We need the front half of a robot chassis's side member, 600 a year. Datum: the ground under the drive axle; y to the rear, z up, x outward.

- It stands on the floor plate, whose top is z = 40, and is welded there.
- A wheel arm rocks on a Ø20 pin at y = −160, z = 140. A second Ø20 pin at y = −450, z = 140 limits it. The pivot carries 2,400 N, two thirds of it here, as the wheel stands close by; the rest goes to a web further in.
- The arm's hub ends at x = 429.5. The outer skirt lies at x = 438, on M5 screws at y = −560 and −609, z = 70 and 160.
- A wall sits on top at z = 177, on M4 screws at y = −520, −310 and −100.
- The opening for the wheel's removable door begins at y = −118 up to z = 150, and at y = −74 above that.

Stay behind y = −700. Indoors, down to −20 °C.

The hub and the skirt leave 8.5 mm, so I use 8 mm S235 plate, which also welds to the floor. Everything else lies in one plane: a laser-cut blank with tapped holes, no bends.

Two thirds of the pivot's load gives 1,600 N / (20 × 8 mm) = 10 MPa in the pin seat, so 8 mm is ample. The two seats are reamed after welding, in line with those in the inner web; otherwise weld distortion would tilt the pins.

The plate runs from y = −118 to −628, which takes in the last skirt screws. Above z = 150 a tongue goes on to y = −74 over the door, and carries the wall's screw at −100. The wall's M4 threads go 8 mm down into the top edge.

Between the pins a window of 210 × 65 saves 0.8 kg. It stays at least 30 mm from either seat and leaves 35 mm above the floor weld. Its corners have a radius of 25.

CAD program (build123d, mm):

```python
"""Front rail. y and z count from the ground under the drive axle; x = 0 is the middle of the plate's thickness, which stands at x = 434 in the robot."""

import math
from build123d import *

def grid(firsts, seconds):
    return [(a, b) for a in firsts for b in seconds]


PITCH = {3: 0.5, 4: 0.7, 5: 0.8, 6: 1, 8: 1.25, 10: 1.5, 12: 1.75}  # coarse threads, ISO 261
SLOT_WALL_SCREWS = (-520, -310, -100, 220, 520)
SKIRT_ROWS, WRAP_SCREW_Y, SIDE_SCREW_Y = (70, 160), 609, (-560, 0, 560)
FLOOR_Z = 40
RAIL_T = 8
RAIL_L = 628
RAIL_TOP = 177
PIVOT_Y = -160
PIVOT_Z = 140
PIVOT_D = 20
SWING_STOP_Y = -450
ARM_PINS = grid((PIVOT_Y, SWING_STOP_Y), (PIVOT_Z,))
DOOR_HALF = 118
DOOR_NECK = 74
DOOR_STEP = 150
PLANE = {"x": Plane.YZ, "y": Plane.XZ, "z": Plane.XY}
WAY = {"x": Vector(1, 0, 0), "y": Vector(0, 1, 0), "z": Vector(0, 0, 1)}
CUT = Mode.SUBTRACT


def across(axis, at):
    """The sketch plane square to an axis; its coordinates are the other two, in the order x, y, z."""
    return PLANE[axis].offset(-at if axis == "y" else at)


def outline(*points):
    """A sketch through (a, b) corners; (a, b, radius) rounds that corner."""
    turns = []
    for before, here, after in zip(points[-1:] + points[:-1], points, points[1:] + points[:1]):
        p, radius = Vector(*here[:2]), here[2] if len(here) > 2 else 0
        back, on = (Vector(*before[:2]) - p).normalized(), (Vector(*after[:2]) - p).normalized()
        half = math.radians(back.get_angle(on)) / 2
        reach = radius / math.tan(half) if radius else 0
        turns.append((p + back * reach, radius and p + (back + on).normalized() * (radius / math.sin(half) - radius), p + on * reach))
    with BuildSketch() as sketch:
        with BuildLine():
            for (start, middle, end), (following, _, _) in zip(turns, turns[1:] + turns[:1]):
                if (end - start).length > 1e-6:
                    ThreePointArc(start, middle, end)
                if (following - end).length > 1e-6:
                    Line(end, following)
        make_face()
    return sketch.sketch


def window(a0, a1, b0, b1, radius=0):
    return outline((a0, b0, radius), (a1, b0, radius), (a1, b1, radius), (a0, b1, radius))


def slab(axis, start, end, sketch, mode=Mode.ADD):
    extrude(across(axis, min(start, end)) * sketch, amount=abs(end - start), dir=WAY[axis], mode=mode)


def rods(axis, start, end, d, spots=((0, 0),), mode=Mode.ADD):
    with Locations(*[across(axis, (start + end) / 2).location * Pos(*spot) for spot in spots]):
        Cylinder(d / 2, abs(end - start), mode=mode)


def holes(axis, start, end, d, spots=((0, 0),)):
    rods(axis, start, end, d, spots, CUT)


def tapped(axis, face, depth, d, spots=((0, 0),)):
    """Blind threads from a face; the tap drill goes two pitches deeper."""
    holes(axis, face, face + depth, d, spots)
    holes(axis, face, face + depth + math.copysign(2 * PITCH[d], depth), round(d - PITCH[d], 1), spots)


def rail_length(e, *lightening):
    """The rail from the wheel door to the front (-1) or the rear (1)."""
    t = RAIL_T / 2
    slab("x", -t, t, outline((e * DOOR_HALF, FLOOR_Z), (e * RAIL_L, FLOOR_Z), (e * RAIL_L, RAIL_TOP, 5), (e * DOOR_NECK, RAIL_TOP), (e * DOOR_NECK, DOOR_STEP, 4), (e * DOOR_HALF, DOOR_STEP, 4)))
    slab("x", -t, t, window(*lightening, 75, 140, 25), CUT)
    holes("x", -t, t, 5, grid((e * SIDE_SCREW_Y[-1], e * WRAP_SCREW_Y), SKIRT_ROWS))
    tapped("z", RAIL_TOP, -8, 4, [(0, y) for y in SLOT_WALL_SCREWS if e * y > 0])


with BuildPart() as rail:
    rail_length(-1, -410, -200)
    holes("x", -RAIL_T / 2, RAIL_T / 2, PIVOT_D, ARM_PINS)

result = rail.part
```
